- Job: close four windows in the cast foot of a large robot, so that the cables coiled inside the foot are not exposed.
- Datum: the foot's vertical axis and the floor of its cable tub.
- Windows: each 177 mm wide, from 4 to 68 mm above the tub floor.
- Outside: the foot's wall, radius 437.5 mm at the floor and slightly more above.
- Inside: three upright brackets whose corners reach radius 430.97 mm.
- Above: a drum of 870 mm outside diameter and 4 mm wall, whose lower edge is 91 mm above the floor. It is fitted afterwards.
- Load: none but its own weight and a cable leaning on it.
- Environment: spray and scale, 10 to 50 °C.
- Fitted from above, before the drum. 600 a year.

The gap between brackets and wall is about 6.5 mm, so a plain ring can stand in it without screws. I make it from 4 mm aluminium 5052-H32, the thickness of the drum above, so both outside faces run flush at radius 435 mm. The inside is then at 431 mm, just clear of the bracket corners.

The height is 90.5 mm. That covers the windows with 22.5 mm to spare at the top and leaves 0.5 mm under the drum, which keeps the ring from lifting out.

A laser-cut strip about 2,720 mm long is rolled round and left open by 0.5 mm at the seam. It needs no weld, as nothing pulls on it. The ring has no holes, so it makes no difference if it creeps round. 5052 rolls easily and resists the spray; a black coat finishes it.

CAD program (CadQuery, mm):

```python
"""Drum skirt. Closes the foot's windows below the drum. z = 0 is the ground under the foot; the tub's floor is at z = 38."""

import cadquery as cq

FOOT_H = 128
FLOOR_Z = 38
DRUM_R = 435
DRUM_T = 4
DRUM_LOW = FOOT_H + 1
SKIRT_GAP = 0.5
DRUM_SEAM = 150

seam = (
    cq.Workplane("XY")
    .moveTo(425, 0)
    .rect(50, SKIRT_GAP)
    .extrude(600)
    .rotate((0, 0, 0), (0, 0, 1), DRUM_SEAM)
)

skirt = (
    cq.Workplane("XY", origin=(0, 0, FLOOR_Z))
    .circle(DRUM_R)
    .circle(DRUM_R - DRUM_T)
    .extrude(DRUM_LOW - SKIRT_GAP - FLOOR_Z)
    .cut(seam)
)

result = skirt
```
